The middle bone of a robot's longest finger is a pair of side plates with the joints between them. Design the plate on the screw-head side; the opposite one carries the posts and pins.

Positions are from the middle joint, x to the fingertip, y to the palm:
- M2.5 screws with 4.7 mm heads at (0, 0), (31, 0) and (13.6, 5.6). They clamp the plate against two 4 mm posts and, at (31, 0), a 4 mm bush.
- An M2 screw at (25, 0), which holds the fingertip's stop sleeve.
- A 2 mm hardened dowel at (4.8, 0), fixed in the opposite plate. It reaches 1.3 mm into this one, and the last 0.2 mm of that is chamfered. It stops the joint, and this plate must support its free end and still come off for service.

A visitor may knock the fingertip with 20 N, 53 mm from the middle joint. The two plates share that load. Twenty are needed a year.

The dowel sets the hardest local load. The knock gives 20 × 53 / 4.8 = 221 N there, half of it in this plate. I use 1.52 mm stainless 304. The dowel bears at full diameter over 1.1 mm of that, so the hole takes 110 / (2 × 1.1) = 50 MPa, about a quarter of the sheet's yield strength. Bending is slight: 480 Nmm across a section about 10.8 mm deep gives 16 MPa.

The part is flat, so it is laser-cut, and the holes are finished in one jig to match the opposite plate. The dowel's hole is reamed to 2.03 mm, which supports the pin but lets the plate slide off. The M2.5 screws get 2.7 mm holes and the M2 screw 2.2 mm.

The outline follows the screws. Both ends are rounded to 5 mm, and a 3 mm lobe on the palm side surrounds the third screw, so all the heads sit fully on metal. The back edge is drawn in to 3.2 mm from the centre line by a 31 mm arc.

The part in CadQuery (millimetres):

```python
"""Long middle plate."""

import math
import cadquery as cq

SHEET_T = 1.52
M2, M25 = 2, 2.5
CLEAR = {M2: 2.2, M25: 2.7}  # clearance holes, ISO 273 fine
PIN_FREE = 2.03
MIDDLE_R = 5
WAIST = 3.2
SPACER_Y, SPACER_SHARE, SPACER_LOBE = 5.6, 0.44, 3  # spacer of the middle plates, under which the tendon runs
MIDDLE_STOP = (4.8, 0)
TIP_STOP = (-6, 0)


def tangent(a, b):
    """Heading of the line that leaves circle a for circle b, with both on its left."""
    lean = (a[2] - b[2]) / math.dist(a[:2], b[:2])
    return math.atan2(b[1] - a[1], b[0] - a[0]) + math.asin(lean)


def belt(*wheels):
    """An outline of tangents and arcs, anticlockwise round circles (x, y, r). A negative r is a hollow."""
    headings = [tangent(a, b) for a, b in zip(wheels, wheels[1:] + wheels[:1])]

    def rim(wheel, heading):
        return wheel[0] + wheel[2] * math.sin(heading), wheel[1] - wheel[2] * math.cos(heading)

    outline = cq.Workplane("XY").moveTo(*rim(wheels[0], headings[-1]))
    for k, wheel in enumerate(wheels):
        come, go = headings[k - 1], headings[k]
        turn = (go - come) % math.tau if wheel[2] > 0 else -((come - go) % math.tau)
        outline = outline.threePointArc(rim(wheel, come + turn / 2), rim(wheel, go))
        outline = outline.lineTo(*rim(wheels[(k + 1) % len(wheels)], go))
    return outline.close()


length = 31
spacer = (SPACER_SHARE * length, SPACER_Y)

plate = (
    belt((0, 0, MIDDLE_R), (length / 2, -WAIST - length, -length), (length, 0, MIDDLE_R), (*spacer, SPACER_LOBE))
    .extrude(SHEET_T)
    .faces(">Z")
    .workplane(origin=(0, 0, 0))
    .pushPoints([(0, 0), (length, 0), spacer])
    .hole(CLEAR[M25])
    .pushPoints([(length + TIP_STOP[0], TIP_STOP[1])])
    .hole(CLEAR[M2])
    .pushPoints([MIDDLE_STOP])
    .hole(PIN_FREE)
)

result = plate
```
